- Keeps two thin body covers flush where their edges meet, on a robot that visitors touch.
- Datum: the seam, on the covers' inner face; x across the seam, z outward.
- Both covers are 3 mm ABS, with a gap of 0.15 mm between their edges.
- From the seam each wall falls inward by 1.5 degrees, and then curves in further.
- The piece stays fixed to one cover, with 0.15 mm for adhesive. The other cover slides on and off along x during service, often without a clear view of the seam.
- Load: a hand leaning on the seam.
- One shape must serve every seam of the body.
- 480 a year.

The covers need a ledge behind the seam, not a fastener. A small lapping plate is enough: one half is bonded, and the other half waits for the second cover. It stops only that second cover from sinking under a hand, so each seam needs at least one tab bonded to each of its covers.

It is 24 mm across the seam, which gives 12 mm to each cover, 12 mm wide and 2.5 thick. Sintered PA12 suits it: hundreds of tiny pieces fill gaps between larger ones in a build, and no tool is needed.

A flat back would touch only at its ends, because both walls fall away from the seam. So the back has a shallow ridge in the middle and drops 3 degrees to each side. That is more than the walls' 1.5, which leaves room for their curve.

Over the last 3 mm each end slopes down to a tip 0.9 mm thick, which leads the second cover on. Both ends are alike, so either may go under either cover. The tab can still be bonded upside down: the ridge must face the covers, and the flat side the inside of the body.

CAD program (CadQuery, mm):

```python
"""Seam tab. The ridge of its back is at z = 0, which lies 0.15 inside the covers' inner face, for the adhesive. The back falls away with both halves, and its ends lead them on."""

import math
import cadquery as cq

DRAFT = 1.5  # degrees, on thermoformed shells
SEAM_TAB = (24, 12, 2.5)  # bonded inside one formed half and lapping under the other, by turns


length, width, t = SEAM_TAB
half = [(length / 2 - 3, -(length / 2 - 3) * math.tan(math.radians(2 * DRAFT))), (length / 2, 0.9 - t), (length / 2, -t)]
tab = (
    cq.Workplane("XZ")
    .polyline([(0, 0), *half, *[(-x, z) for x, z in half[::-1]]])
    .close()
    .extrude(width / 2, both=True)
)

result = tab
```
